Design the pin of a robot's elbow. The upper arm forms a fork, and the forearm's hub turns between its plates.

- Datum: middle of the fork, along the pin.
- Fork plates: 8 mm thick, inner faces at ±67 mm, each bored 30 mm.
- Inside each plate a ring of 25 mm bore, held to the plate by six M6 screws, reaches in to 57.5 mm. Then come a 0.5 mm shim and a taper bearing's inner ring, bore 25 mm, from 57 to 42 mm. A sleeve of 25.5 mm bore and a shim fill the space between the two inner rings.
- One end is closed by a loose steel disc, 30 mm across and 8 mm thick, with a countersunk M8 screw.
- That screw must clamp rings, shims and bearings together.
- Load: 16.5 kN across the pin at peak.
- The pin goes in from one side and comes out for service.
- Outdoor use. 20 a year.

The pin has to carry the elbow and also act as the bolt that clamps the stack. It is turned from quenched and tempered 42CrMo4.

The shaft is 24.96 mm, a sliding fit in the 25 mm bores, so it can be drawn out. A head of 29.96 mm, 8 mm long, fills one plate's bore and bears on the ring behind it. The disc does the same on the other side.

The shaft ends 0.5 mm short of the far plate's inner face. If it reached the face, the disc could stop on the pin and leave the stack loose. An M8 thread 16 mm deep takes the screw.

For bending I take support at the plate's middle, 21.5 mm from the bearing's: 8,250 × 21.5 / 1,527 = 116 MPa, well below this steel's yield.

CAD program (CadQuery, mm):

```python
"""Elbow pin."""

import cadquery as cq

PITCH = 1.25  # M8
RUN = 0.04  # taken off a shaft that runs or slides in its hole
LEAD_IN = 0.5
CHEEK_T = 8
UPPER_IN = 67
PIN_HEAD = 30

d = 25
half = UPPER_IN
short = 0.5
m = 8
depth = 16

# A shaft in two steps, with a lead-in at both ends
pin = (
    cq.Workplane("XY", origin=(0, 0, short - half))
    .circle((d - RUN) / 2)
    .extrude(2 * half - short)
    .faces(">Z")
    .workplane()
    .circle((PIN_HEAD - RUN) / 2)
    .extrude(CHEEK_T)
    .faces("<Z or >Z")
    .edges()
    .chamfer(LEAD_IN)
)

# Blind thread, with the tap drill three pitches deeper
pin = (
    pin.faces("<Z")
    .workplane()
    .hole(m, depth)
    .faces("<Z")
    .workplane()
    .hole(m - PITCH, depth + 3 * PITCH)
)

result = pin
```
